The roof of a racing quadcopter's body carries a 150 g battery and a 100 g action camera, held by a 20 mm strap round its middle.

Datum: craft centre, X right, Y forward, mm. It rests on eight M3 standoffs at X ±15.25, Y 77.7, 37.7, -27.7 and -82. Two upright camera plates, 1.5 thick, stand under it at X ±10.25, with tabs 6 long and 1.5 high centred at Y 74 and 49.5.

The flight camera pivots at Y 63, 14 below this part, and looks forward at up to 45 degrees upward; don't block its line of sight. Two battery leads, 3.5 mm thick, rise side by side at Y -78. Behind them the antenna's plug, 9.2 mm across the corners of its hexagon, leans back through this part's level from Y -83.5. Propellers sweep to within 23 of the centreline.

At full thrust the payload presses down with 18 N, its own weight included. Used outdoors. Mass up here hurts handling. We build 2,000 a year.

Take the 18 N at the middle of the 65 mm between standoff rows. Across the strap windows 18 mm of width is left, so a 1.5 mm sheet sees 18 x 65 / 4 / 6.8 = 43 MPa. That is little for 7075-T6, which I rout and anodise.

The strap passes through two windows 32 mm long and 8.6 mm wide beside the centreline. The plate is 167.5 mm long and 40 mm wide over ears at the standoffs, 35.4 mm between them.

The nose is notched back to Y 71.7. With the camera 45 degrees up, its line of sight crosses the plate at Y 77, inside the notch. A notch in the tail, open to the rear, lets the two battery leads rise and clears the antenna's plug.

Slots of 7.15 by 1.6 mm take the camera plates' square tabs with 0.1 mm of play. Further windows lighten the plate, and there are two slots for ties near the tail.

The part in CadQuery (millimetres):

```python
"""Top plate."""

import math
import cadquery as cq

CHEEK_T = 1.5
PLATE_T = 1.5
POST = 30.5 / 2  # the standoffs of a row are 30.5 mm apart
STANDOFF_ROWS = (77.7, 37.7, -27.7, -82)
M3_CLEAR = 3.2
STANDOFFS = [(s * POST, y) for y in STANDOFF_ROWS for s in (-1, 1)]
CORNER_R = 2
TOP_EDGE = [(5.5, 71.7, 3), (8.5, 81.5), (17.3, 81.5, 3), (20, 79, 3), (20, 73.5), (17.7, 70.5),
            (17.7, 44), (20, 41.5), (20, 34), (17.7, 31.5), (17.7, -21.5), (20, -24), (20, -31.5), (17.7, -34),
            (17.7, -76), (20, -78.5), (20, -83.5, 3), (17.5, -86, 3), (8, -86), (4.5, -76, 12), (2, -70.7, 2.5)]
TOP_EYES, EYE_L, EYE_W = (31.5, -21), 13, 10.4
STRAP_WINDOW, STRAP_WINDOW_L, STRAP_WINDOW_W = (8.8, 5.5), 32, 8.6
NOSE_SLOT, NOSE_SLOT_L, NOSE_SLOT_W = (4.7, 55), 18, 2.8
TOP_TRIANGLE = [(2.2, -29.5), (2.2, -52), (11.6, -58.2)]
TAIL_HOLE_Y, TAIL_HOLE_D = -64.3, 7.6
TIE_SLOT, TIE_SLOT_L, TIE_SLOT_W, TIE_SLOT_ANGLE = (9.8, -70.5), 7.6, 2.6, 112
CAMERA_W = 19
CHEEK_X = (CAMERA_W + CHEEK_T) / 2
TAB_ROWS = (74, 49.5)
TAB_L = 6
TAB_SLOT_L, TAB_SLOT_W = TAB_L + 1.15, CHEEK_T + 0.1  # the round ends leave a square tab 0.1 of play


def both_sides(half):
    """A right half, closed by its mirror image."""
    return half + [(-x, *rest) for x, *rest in reversed(half)]


def pair(x, y):
    return [(x, y), (-x, y)]


def outline(corners, radius=CORNER_R):
    """A polygon with rounded corners, as thick as the plate."""
    body = cq.Workplane("XY").polyline([corner[:2] for corner in corners]).close().extrude(PLATE_T)
    radii = {corner[:2]: (*corner, radius)[2] for corner in corners}
    for size in sorted(set(radii.values())):
        points = [p for p, r in radii.items() if r == size]
        body = (
            body.edges("|Z")
            .filter(lambda e: any(math.dist(p, (e.Center().x, e.Center().y)) < 1e-4 for p in points))
            .fillet(size)
        )
    return body


def eye(length, width, nose):
    """An eight-sided window, long in Y, whose ends narrow to the nose's width."""
    shoulder = length / 2 - (width - nose) / 2
    return outline(both_sides([(nose / 2, length / 2), (width / 2, shoulder), (width / 2, -shoulder), (nose / 2, -length / 2)]))


TAB_SLOTS = [p for y in TAB_ROWS for p in pair(CHEEK_X, y)]

plate = outline(both_sides(TOP_EDGE))
for y in TOP_EYES:
    plate = plate.cut(eye(EYE_L, EYE_W, 4).translate((0, y, 0)))
for x, y in pair(*STRAP_WINDOW):
    plate = plate.cut(eye(STRAP_WINDOW_L, STRAP_WINDOW_W, 3.6).translate((x, y, 0)))

plate = (
    plate
    .pushPoints(pair(*NOSE_SLOT)).slot2D(NOSE_SLOT_L, NOSE_SLOT_W, 90).cutBlind(PLATE_T)
    .pushPoints(TAB_SLOTS).slot2D(TAB_SLOT_L, TAB_SLOT_W, 90).cutBlind(PLATE_T)
    .pushPoints([(0, TAIL_HOLE_Y)]).circle(TAIL_HOLE_D / 2).cutBlind(PLATE_T)
)

for side in (1, -1):
    plate = (
        plate.cut(outline([(side * x, y) for x, y in TOP_TRIANGLE], 0.9))
        .pushPoints([(side * TIE_SLOT[0], TIE_SLOT[1])])
        .slot2D(TIE_SLOT_L, TIE_SLOT_W, side * TIE_SLOT_ANGLE)
        .cutBlind(PLATE_T)
    )

result = plate.pushPoints(STANDOFFS).circle(M3_CLEAR / 2).cutBlind(PLATE_T)
```
